A joint drive measures its output angle with a small magnet at the end of a thin spindle, which passes through the hollow motor shaft. Design the piece that carries the magnet and keeps the spindle's free end running true.

Datum: the spindle's end. Plus is toward the gears.

- Spindle: 2 mm across.
- Magnet: a disc 4 mm across and 1.5 thick, to lie against the spindle's end on its axis.
- Motor shaft: its end is at +1.2, with a 3.6 mm bore from there to +4.4. It turns at up to 45 rev/s round the nearly still spindle.
- Sensor board: its face is at -3, with the chip on it.
- Free room round the axis behind the shaft: 20 mm across.
- The part must not disturb the magnet's field, and must come off, magnet included, when the gears are serviced.
- Only the magnet's own weight loads it.
- Quantity: 2,100 a year.

Two jobs meet here: holding a magnet and being a plain bearing. Phosphor bronze does both, since it is non-magnetic and runs well on a steel shaft. The rubbing speed is π x 3.6 x 45, about 0.5 m/s.

The neck is 3.55 mm across, so it has 0.05 mm of play in the shaft's bore, and 2.8 mm of it lies inside. Shoulder and neck end each stay 0.4 mm clear of the shaft, so nothing rubs endways.

The 2.02 mm hole slips over the spindle and takes a weak retaining compound; a pull then draws cup and magnet off together. At the other end a 4.04 mm pocket, 1.2 mm deep, centres the magnet, which is glued in so that it cannot turn, and stands 0.3 mm proud of the rim. The magnet, not the cup, is thus nearest the chip.

It is turned from bar. Neck and reamed hole come from one chucking, because their run-out would show as an angle error. The pocket is then cut with the neck held in a collet.

The part in build123d (millimetres):

```python
"""Magnet cup. z = 0 is the spindle's end, and the floor under the magnet. A weak retaining compound holds it, so it draws off with its magnet when the gears are opened."""

from build123d import *

Z = Vector(0, 0, 1)
LEAD_IN = 0.3
SLIP = 0.02
BOND = 0.04
SPINDLE_D = 2
CUP_D, CUP_RIM, CUP_FLOOR, CUP_LENGTH = 5.7, 1.2, 0.8, 4  # a bronze cup centres the output's magnet on the spindle
NECK_BORE, NECK_PLAY = 3.6, 0.05  # its neck runs in the motor shaft's end as the spindle's second bearing
DISC_MAGNET = (4, 1.5)
UP = (Align.CENTER, Align.CENTER, Align.MIN)


def drill(points, into, d, depth, mode=Mode.SUBTRACT):
    with Locations(*[Plane(p, z_dir=into) for p in points]):
        Cylinder(d / 2, depth, align=UP, mode=mode)


def sink(points, into, wide, narrow):
    with Locations(*[Plane(p, z_dir=into) for p in points]):
        Cone(wide / 2, narrow / 2, (wide - narrow) / 2, align=UP, mode=Mode.SUBTRACT)


def seat(point, into, d, depth):
    """A bore with a lead-in."""
    drill([point], into, d, depth)
    sink([point], into, d + 2 * LEAD_IN, d)


def turned(*corners):
    """Revolves an outline of (diameter, z) about z."""
    with BuildSketch(Plane.XZ) as outline:
        Polygon(*[(d / 2, z) for d, z in corners], align=None)
    revolve(outline.sketch, Axis.Z)


def cup_outline():
    """Diameter and height of each corner, from the neck's end to the rim."""
    neck = NECK_BORE - NECK_PLAY
    return [(neck - 0.4, CUP_LENGTH), (neck, CUP_LENGTH - 0.2), (neck, CUP_FLOOR), (CUP_D, CUP_FLOOR), (CUP_D, -CUP_RIM)]


with BuildPart() as cup:
    turned((0, CUP_LENGTH), *cup_outline(), (0, -CUP_RIM))
    seat((0, 0, CUP_LENGTH), -Z, SPINDLE_D + SLIP, CUP_LENGTH)
    seat((0, 0, -CUP_RIM), Z, DISC_MAGNET[0] + BOND, CUP_RIM)

result = cup.part
```
